A small folding arm is held open or shut by a sprung slider that drops into notches of a fixed 10.8 mm ABS ring round the pivot. Measured outward from the pivot axis (mm), the notches have flanks at 35° to the ring's tangent and a flat 0.6 wide at radius 3.95, and at either stop of the arm the notch's middle lies 0.57 beyond the slider's; the slider runs in an ABS slot 3.36 wide that ends at 9.8 and opens there to 4.4, in a space 4.4 high. A spring with a 2.7 bore stands between the slider and a seat at 21.4; it is 10 long when seated and pushes with 18 N there and 24 N when lifted, over a stroke of up to 1.2. The slider must stay in the arm when this is taken off its pivot, and 400,000 are needed a year.

Sliding under 18 to 24 N against ABS on every fold calls for a slippery, tough plastic, so the plunger is moulded in acetal and greased.

The nose has the notch's 35° flanks and 0.6 mm flat. As the arm meets its stop 0.57 mm before the nose is in line with the notch, the tip stays at radius 4.35, short of the notch's bottom at 3.95. The nose so wedges on one flank, presses the arm against its stop and leaves no free play in it.

The body is 3.2 mm wide in the 3.36 mm slot and 4.24 mm high, which keeps it from tilting. Behind the slot a 4.2 mm wide head starts at 10.2, 0.4 mm clear of the slot's end. It seats the spring, and it cannot pass the slot when the arm is off. A 2.5 mm pin, 3 mm long, centres the spring.

The mould parts flat through the middle of that pin, so it needs no slide.

CAD program (CadQuery, mm):

```python
"""Detent plunger. It lies along the arm, and its greased nose drops into the ring's notches; its head keeps it in the arm when that is taken off its pivot.
The pivot's axis is z, x runs outward along the arm, and z = 0 lies 22.5 below the plunger's middle"""

import math
import cadquery as cq

THIN = 1.0
LEAD_IN = 0.4  # chamfer of the pin's end
SEAM = 22.5  # height of the plunger's middle, where its mould parts
BEAM_DEPTH = 3.2
BEAM_FLOOR = SEAM - BEAM_DEPTH + THIN
DETENT_TIP = 4.35
DETENT_NOSE = 0.6
DETENT_FLANK = 35
DETENT_HALF = 1.6
DETENT_HEAD = (10.2, 11.4)
DETENT_HEAD_HALF = 2.1
SPRING_PIN = (2.5, 3)


def detent_wedge(half):
    """The plunger's nose in plan, out to that half width."""
    back = DETENT_TIP + (half - DETENT_NOSE / 2) * math.tan(math.radians(DETENT_FLANK))
    return [(back, half), (DETENT_TIP, DETENT_NOSE / 2), (DETENT_TIP, -DETENT_NOSE / 2), (back, -half)]


spring_pin = (
    cq.Workplane("YZ", origin=(DETENT_HEAD[1], 0, SEAM))
    .circle(SPRING_PIN[0] / 2)
    .extrude(SPRING_PIN[1])
    .faces(">X")
    .edges()
    .chamfer(LEAD_IN)
)

plunger = (
    cq.Workplane("XY", origin=(0, 0, SEAM))
    .polyline(
        [
            (DETENT_HEAD[0], DETENT_HALF),
            *detent_wedge(DETENT_HALF),
            (DETENT_HEAD[0], -DETENT_HALF),
            (DETENT_HEAD[0], -DETENT_HEAD_HALF),
            (DETENT_HEAD[1], -DETENT_HEAD_HALF),
            (DETENT_HEAD[1], DETENT_HEAD_HALF),
            (DETENT_HEAD[0], DETENT_HEAD_HALF),
        ]
    )
    .close()
    .extrude(SEAM - BEAM_FLOOR - 0.08, both=True)
    .union(spring_pin)
)

result = plunger
```
